- Housing for a 7-inch touch display at the back of a robot. Datum: centre of the case's back face; x to the viewer's right, y up, in mm.
- Display module, centred: board 165 x 120 x 1.6 with holes 157 x 112 apart; glass 5 thick in front.
- Two sockets behind the board at its right edge: HDMI at y = 20, USB-C at y = -2. The plugs' grips stand out up to 12 from the edge, and the HDMI grip is 20 wide. They must be changed with the case closed and mounted.
- Front cover: four M3 screws, 187 x 114 apart, opened for service.
- Two supports behind: bearing faces 14 wide at x = ±36, M3 screws at y = 18 and 44.
- A finger presses the screen with up to 20 N.
- Quantity: one a year.

A single shallow box is wanted, so it is printed in PETG, lying on its back, with a brim because so large a flat piece tends to warp.

The plugs set the width. They reach 94.5 mm from the centre, and a 200 mm case with 2 mm walls leaves 98 mm inside. The height is 127 mm, which gives the board 1.5 mm above and below.

Four round posts hold the board 18 mm from the back. With board and glass the stack comes to 24.6 mm, so a 25 mm deep case lets the cover close without pressing on the glass. The board's screws cut their own thread in the posts. The cover is opened more often, so its corner blocks get heat-set inserts.

A notch from y = -18 to 40 runs through the right wall and 24 mm into the back, so fingers reach both plugs. Where the supports bolt on, two 14 mm ribs double the back to 4 mm and spread the finger's push.

CAD program (build123d, mm):

```python
"""Display case."""

from build123d import *

M3_CLEAR = 3.4
INSERT_D = 4
INSERT_HOLE_DEPTH = 7.5
PILOT_29 = 2.5
PILOT_DEPTH = 9
LEAD_IN = 0.5
EDGE_BREAK = 0.3


def corners(x, y, length, width):
    """Four spots on a rectangle about x, y."""
    return [(x + i * length / 2, y + j * width / 2) for i in (-1, 1) for j in (-1, 1)]


WAY_CORNER = 3
CASE_WIDTH = 200
CASE_HEIGHT = 127
CASE_DEPTH = 25
CASE_WALL = 2
CASE_CORNER = 3
PANEL_Z = 18
PANEL_BOSS_D = 8
CORNER_BOSS = 12
PANEL_HOLES = corners(0, 0, 157, 112)
BEZEL_HOLES = corners(0, 0, 187, 114)
CASE_GATE_X, CASE_GATE_Y, CASE_PAD_T = 76, (-18, 40), 4  # the plugs are worked through this notch in the case's back and right side
WEDGE_Y = 36
WEDGE_T = 14
WEDGE_BOLTS = (18, 44)
CASE_HOLES = [(side * WEDGE_Y, v) for v in WEDGE_BOLTS for side in (-1, 1)]
CUT = Mode.SUBTRACT
ON_BASE = (Align.CENTER, Align.CENTER, Align.MIN)


def block(x, y, z, mode=Mode.ADD):
    """A block between three pairs of limits."""
    with Locations((sum(x) / 2, sum(y) / 2, sum(z) / 2)):
        Box(abs(x[1] - x[0]), abs(y[1] - y[0]), abs(z[1] - z[0]), mode=mode)


def rounds(d, z, spots=((0, 0),), mode=Mode.ADD):
    """Round bosses or holes along z, between two heights."""
    with Locations(*[(x, y, min(z)) for x, y in spots]):
        Cylinder(d / 2, abs(z[1] - z[0]), align=ON_BASE, mode=mode)


def span(length, middle=0):
    return middle - length / 2, middle + length / 2


def lathe_profile(*points):
    """Half a section in radius and height."""
    with BuildSketch(Plane.XZ) as sketch:
        Polygon(*points, align=None)
    return sketch.sketch


def insert_holes(*mouths):
    """Blind holes with a lead-in for heat-set inserts; each mouth's z points out of the piece."""
    r = INSERT_D / 2
    profile = lathe_profile((0, 0), (0, -INSERT_HOLE_DEPTH), (r, -INSERT_HOLE_DEPTH), (r, -EDGE_BREAK), (r + EDGE_BREAK, 0))
    hole = revolve(profile, mode=Mode.PRIVATE)
    with Locations(*mouths):
        add(hole, mode=CUT)


with BuildPart() as case:
    with BuildSketch():
        RectangleRounded(CASE_WIDTH, CASE_HEIGHT, CASE_CORNER)
    extrude(amount=CASE_DEPTH)
    chamfer(case.edges().group_by(Axis.Z)[0], LEAD_IN)
    with BuildSketch(Plane.XY.offset(CASE_WALL)):
        Rectangle(CASE_WIDTH - 2 * CASE_WALL, CASE_HEIGHT - 2 * CASE_WALL)
        with Locations(*BEZEL_HOLES):
            RectangleRounded(CORNER_BOSS, CORNER_BOSS, CASE_CORNER, mode=CUT)
    extrude(amount=CASE_DEPTH, mode=CUT)
    rounds(PANEL_BOSS_D, (CASE_WALL, PANEL_Z), PANEL_HOLES)
    for side in (-1, 1):  # ribs that carry the bracket screws
        block(span(WEDGE_T, side * WEDGE_Y), span(CASE_HEIGHT - 2 * CASE_WALL), (CASE_WALL, CASE_PAD_T))
    rounds(PILOT_29, (PANEL_Z - PILOT_DEPTH, PANEL_Z), PANEL_HOLES, CUT)
    insert_holes(*[(x, y, CASE_DEPTH) for x, y in BEZEL_HOLES])
    rounds(M3_CLEAR, (0, CASE_PAD_T), CASE_HOLES, CUT)
    with BuildSketch():
        with Locations((CASE_WIDTH / 2, sum(CASE_GATE_Y) / 2)):
            RectangleRounded(CASE_WIDTH - 2 * CASE_GATE_X, CASE_GATE_Y[1] - CASE_GATE_Y[0], WAY_CORNER)
    extrude(amount=CASE_DEPTH, mode=CUT)

result = case.part
```
